This piece closes the encoder's chamber on the mounting side of a servo motor. The machine's plate then lies flat over it.

Measured from the ledge it rests on:
- The recess is 106 mm across and 2 deep; the ledge runs inward to 95 across.
- Four M2 threads, 5 deep, stand on a 100 mm circle at 90° spacing. Countersunk M2 screws have heads 1.2 high.
- A rotating tube, 21 mm outside, comes up through the middle and ends 1.2 above the ledge.
- A rotating ring, 34.7 across, ends 0.5 below the ledge.
- Nothing may stand out of the recess.
- A 1 mm wire must not get in (IP40). Dry rooms, no load beyond handling.
- 1,500 a year.

A flat disc does the job, so it is laser cut from 1.2 mm stainless 304 with no tool to pay for. Stainless needs no coating in a dry room.

The thickness follows the screws. Their heads are 1.2 high and sink flush, and the cover's face then lies 0.8 mm below the machine's plate. It also ends level with the tube.

The disc is 105 across, which leaves 0.5 all round in the recess. The centre hole is 22.5, so the gap to the turning tube is 0.75 mm, under the 1 mm wire. The four countersinks are 4.4 across on 2.4 holes, and their cones centre the cover as the screws go down.

The underside stays plain. With the rotating ring 0.5 below it, it forms a labyrinth behind the hole.

The model, in CadQuery:

```python
"""Cover."""

from math import cos, radians, sin
import cadquery as cq

SHEET_T = 1.2  # as thick as the screws' heads
COVER_D, COVER_HOLE_D, COVER_PCD = 105, 22.5, 100
COVER_ANGLES = (45, 135, 225, 315)
CSK_D, CSK_HOLE_D = 4.4, 2.4


def polar(r, angle):
    return r * cos(radians(angle)), r * sin(radians(angle))


def on_circle(d, angles):
    return [polar(d / 2, a) for a in angles]


COVER_SCREWS = on_circle(COVER_PCD, COVER_ANGLES)

cover = (
    cq.Workplane("XY")
    .circle(COVER_D / 2)
    .circle(COVER_HOLE_D / 2)
    .extrude(SHEET_T)
    .faces(">Z")
    .workplane(origin=(0, 0, SHEET_T))
    .pushPoints(COVER_SCREWS)
    .cskHole(CSK_HOLE_D, CSK_D, 90)
)

result = cover
```
